- This piece couples two parallel rods in front of a pneumatic gripper, so that the upper drives the lower.
- Heights from the underside of the gripper's body, which the jaws overhang by 0.5 mm: the 6 mm piston rod at 28.7, the 5 mm push rod at 5, both on the centre line.
- Both rods end here and are never taken out again.
- It moves 10 mm to and fro. At rest it stands 1 mm off the gripper's face, and a squeezed buffer can bring it 0.6 mm closer.
- Guide rods of 5 mm slide out beside it, centred 12 mm to either side.
- It must stay between heights 0 and 42.
- Force along the rods: 161 N from the air, and up to 343 N while a buffer stops the piston and the yoke brakes the jaws, either rod possibly taking the whole moment.
- A thousand a year, indoors, in oil mist.

At the end of a stroke the buffer, at 900 N a mm and squeezed by 0.56 mm, pushes the piston back with 504 N. The air's 161 N balances part of that; the other 343 N brakes the moving parts, nearly all of it through the yoke. 343 N over 23.7 mm makes a moment of 8.1 N m, and the rod holes are the weak sections. At 12 mm wide and 7.5 thick, 6 mm of width remains beside the upper hole: 8,100 / (6 x 7.5² / 6) = 144 MPa. This stress turns round at each end of the stroke, so endurance counts, not the yield above 300 MPa: C45 stands about 250 MPa of reversed bending, and beside a hole, which raises the stress about 1.7 times, 250 / 1.7 = 147 MPa. The 144 MPa is on the safe side, since a pressed rod bears on the metal above and below it alike, and only about half of the moment crosses the section at its middle: 72 MPa. So C45 carries that, and it holds a press fit better than aluminium would.

The rods are pressed in flush with the front, so both holes are plain and reamed. They are cut in the same set-up as the outline, which keeps the rods parallel. Chamfers on both sides lead them in.

A width of 12 mm leaves 3.5 mm to the guide rods on each side. The piece runs from height 0.2 to 36.2, inside its room. A third hole of 5 mm lies at height 12; it takes some of the section, but less remains at the upper hole.

The yoke is milled from bar and blackened against rust.

The model, in FreeCAD:

```python
"""Yoke. The front face lies on y = 0; heights are the body's."""

import FreeCAD as App
import Part
from FreeCAD import Vector

REAR = Vector(0, 1, 0)
FRONT = Vector(0, -1, 0)
CORNER = 0.5
GUIDE_Z = 12
CYLINDER_Z = 28.7
ROD_D = 6
YOKE_WIDTH = 12
YOKE_THICK = 7.5
YOKE_HEIGHT = 36
YOKE_FOOT = 0.2
YOKE_EDGE = 0.2
PUSH_D, PUSH_Z = 5, 5
# Plain holes with a 90 degree chamfer at both ends: diameter, depth, mouth across
YOKE_HOLES = {CYLINDER_Z: (ROD_D, YOKE_THICK, 6.4), GUIDE_Z: (5, YOKE_THICK, 5.2), PUSH_Z: (PUSH_D, YOKE_THICK, 5.6)}

side = YOKE_WIDTH / 2
top = YOKE_FOOT + YOKE_HEIGHT
outline = Part.makePolygon([
    Vector(-side + CORNER, 0, YOKE_FOOT),
    Vector(side - CORNER, 0, YOKE_FOOT),
    Vector(side, 0, YOKE_FOOT + CORNER),
    Vector(side, 0, top - CORNER),
    Vector(side - CORNER, 0, top),
    Vector(-side + CORNER, 0, top),
    Vector(-side, 0, top - CORNER),
    Vector(-side, 0, YOKE_FOOT + CORNER),
    Vector(-side + CORNER, 0, YOKE_FOOT),
])
yoke = Part.Face(outline).extrude(REAR * YOKE_THICK)

# The edges around the front and rear faces
edges = [e for e in yoke.Edges if e.BoundBox.YLength < 0.01]
yoke = yoke.makeChamfer(YOKE_EDGE, edges)

for z, (d, depth, mouth) in YOKE_HOLES.items():
    front = Vector(0, 0, z)
    rear = Vector(0, YOKE_THICK, z)
    yoke = yoke.cut(Part.makeCylinder(d / 2, depth, front, REAR))
    yoke = yoke.cut(Part.makeCone(mouth / 2, 0, mouth / 2, front, REAR))
    yoke = yoke.cut(Part.makeCone(mouth / 2, 0, mouth / 2, rear, FRONT))

result = yoke
Part.show(result)
```
